- A rung near one opening of a ladder cable tray; cables lie across it and are tied down.
- Datum: cable face of the straight side, on the rung's axis, 25.4 mm above the tray's base.
- The straight side is square to the axis. The opposite side is an arc of 266.7 mm radius, centred 495.3 mm along and 50.8 mm to one side; the axis meets it at 233.5 mm, 11° from square.
- Both sides are 3.2 mm thick, with 26 mm holes bored along the axis and 90° countersinks, 29 mm across, on the outer faces.
- Splice plates lie over those outer faces, so nothing may stand proud.
- Cable bed: 33.8 mm above the base.
- Load: 890 N at mid span plus 94 N of spread cable. Fault current passes through the joints.
- Rain and sun; 2,000 wanted each year.

Two countersunk holes and a ban on anything proud suggest a tube locked by its own metal. I use 25.4 mm tube with a 2.5 mm wall, sawn with spare length and swaged in the frame. A folded bead, 29 mm across and 6 mm wide, bears on each cable face; the neck fills the hole, and the mouth flares into the countersink. The beads' rims are rounded to 1.5 mm for the cables.

The outside stretches from 25.4 to 29 mm, or 14%. 6061-T4 allows at least 16%, a thin margin that makes tube batches worth checking.

The top is pressed to a flat 8.4 mm above the axis, which puts the cables at 33.8 mm on a land about 20 mm wide. The tube stays round for 10 mm at each side, then slopes down over 10 mm.

With pinned ends, (890 × 233.5 / 4 + 94 × 233.5 / 8) / 812 = 67 MPa, against a yield of 110 MPa.

The part in CadQuery (millimetres):

```python
"""Left end rung."""

from functools import partial
from math import sqrt
import cadquery as cq

INCH = 25.4
WIDTH = 9 * INCH  # NEMA VE 1 inside width of the tray
RADIUS = 10.5 * INCH  # cable face of the curved rails; tighter than the 12 in at which NEMA VE 1's radii begin
DEPTH = WIDTH + RADIUS  # from the straight side's cable face to the arc's centre
RUN_SETBACK = 2 * INCH  # from the tray's opening, level with the arc's centre, to this rung
HEIGHT = 4 * INCH
WEB = INCH / 8  # web and flanges
TUBE_D = 1 * INCH
RUNG_WALL = 2.5
RUNG_HOLE = 26
FLAT_Z = 8.4  # from the axis up to the flat that cables lie on; the die leaves its creases rounded
FLAT_SPREAD = 0.5  # a side: the pressed tube keeps its wall and its girth
FLAT_LAND, FLAT_RAMP = 10, 10  # round tube next to a web, then the slope down to the flat
SWAGE_D = 29  # over bead and flare
CREASE = 1  # between the two walls of the fold
BEAD_W, BEAD_R = 2 * RUNG_WALL + CREASE, 1.5
BELL_D = 23.5  # mouth of the bore
OVERRUN = 30  # how far stock and cutters run past a web


def arc_reach(offset, depth=0):
    """How far a curved web, at a depth behind its cable face, lies from its centre along a line that passes it at this offset."""
    return sqrt((RADIUS - depth)**2 - offset**2)


END_SPAN = DEPTH - arc_reach(RUN_SETBACK)


def flare(mouth, d):
    """A 90 degree cone that is d across on a web's outer face."""
    base = mouth.origin - mouth.zDir * WEB
    return cq.Workplane(obj=cq.Solid.makeCone(d / 2 - WEB, d / 2 + WEB, 2 * WEB, base, mouth.zDir))


def straight_room(near, far):
    """The room between two depths behind the straight rail's cable face, which lies at a rung's x = 0."""
    return (
        cq.Workplane("XY")
        .box(far - near, HEIGHT, HEIGHT, centered=(False, True, True))
        .translate((-far, 0, 0))
    )


def curved_room(centre, near, far):
    """The room between two depths behind a curved rail's cable face."""
    return (
        cq.Workplane("XY", origin=(*centre, -HEIGHT / 2))
        .circle(RADIUS - near)
        .circle(RADIUS - far)
        .extrude(HEIGHT)
    )


STRAIGHT_WEB = straight_room, cq.Plane(origin=(-WEB, 0, 0), normal=(-1, 0, 0))


def curved_web(x, y):
    at = cq.Vector(x - arc_reach(y, WEB), 0, 0)
    return partial(curved_room, (x, y)), cq.Plane(origin=at, normal=cq.Vector(x, y, 0) - at)


def flattened_rod(start, end, depth=0):
    """The outside of a rung, or its bore at a wall's depth: round at both ends, and pressed flat between."""
    r, flat = TUBE_D / 2 - depth, FLAT_Z - depth
    wide, first, last = r + FLAT_SPREAD, start + FLAT_LAND, end - FLAT_LAND
    rod = (
        cq.Workplane("XY")
        .polyline([(end + OVERRUN, 0), (end + OVERRUN, r), (last, r), (last - FLAT_RAMP, wide),
                   (first + FLAT_RAMP, wide), (first, r), (start - OVERRUN, r), (start - OVERRUN, 0)])
        .close()
        .revolve(360, (0, 0, 0), (1, 0, 0))
    )
    pressed = (
        cq.Workplane("XZ", origin=(0, TUBE_D, 0))
        .polyline([(first, wide), (first + FLAT_RAMP, flat), (last - FLAT_RAMP, flat), (last, wide),
                   (last, TUBE_D), (first, TUBE_D)])
        .close()
        .extrude(2 * TUBE_D)
    )
    return rod.cut(pressed)


def collar(d, start, end, room, rounded=None):
    """A disc on a rung that follows the web; the rim of its first ("<X") or last (">X") face may be rounded."""
    disc = (
        cq.Workplane("YZ", origin=(start - OVERRUN, 0, 0))
        .circle(d / 2)
        .extrude(end - start + 2 * OVERRUN)
        .intersect(room)
    )
    if rounded is not None:
        disc = disc.faces(rounded).edges().fillet(BEAD_R)
    return disc


def rung(start, end, *webs):
    """A flat-topped tube along x, swaged into the webs that are given: the first at its start, the second at its end."""
    tube = flattened_rod(start, end)
    for (room, mouth), inner in zip(webs, (">X", "<X")):
        tube = (
            tube
            .union(collar(SWAGE_D, start, end, room(-BEAD_W, 0), inner))
            .union(collar(RUNG_HOLE, start, end, room(0, 2 * WEB)))
            .union(flare(mouth, SWAGE_D))
            .cut(room(WEB, 3 * OVERRUN))
        )
    tube = tube.cut(flattened_rod(start, end, RUNG_WALL))
    for room, mouth in webs:
        tube = (
            tube
            .cut(collar(SWAGE_D - 2 * RUNG_WALL, start, end, room(-RUNG_WALL - CREASE, -RUNG_WALL)))
            .cut(flare(mouth, BELL_D))
        )
    return tube


hand = 1

result = rung(0, END_SPAN, STRAIGHT_WEB, curved_web(DEPTH, -hand * RUN_SETBACK))
```
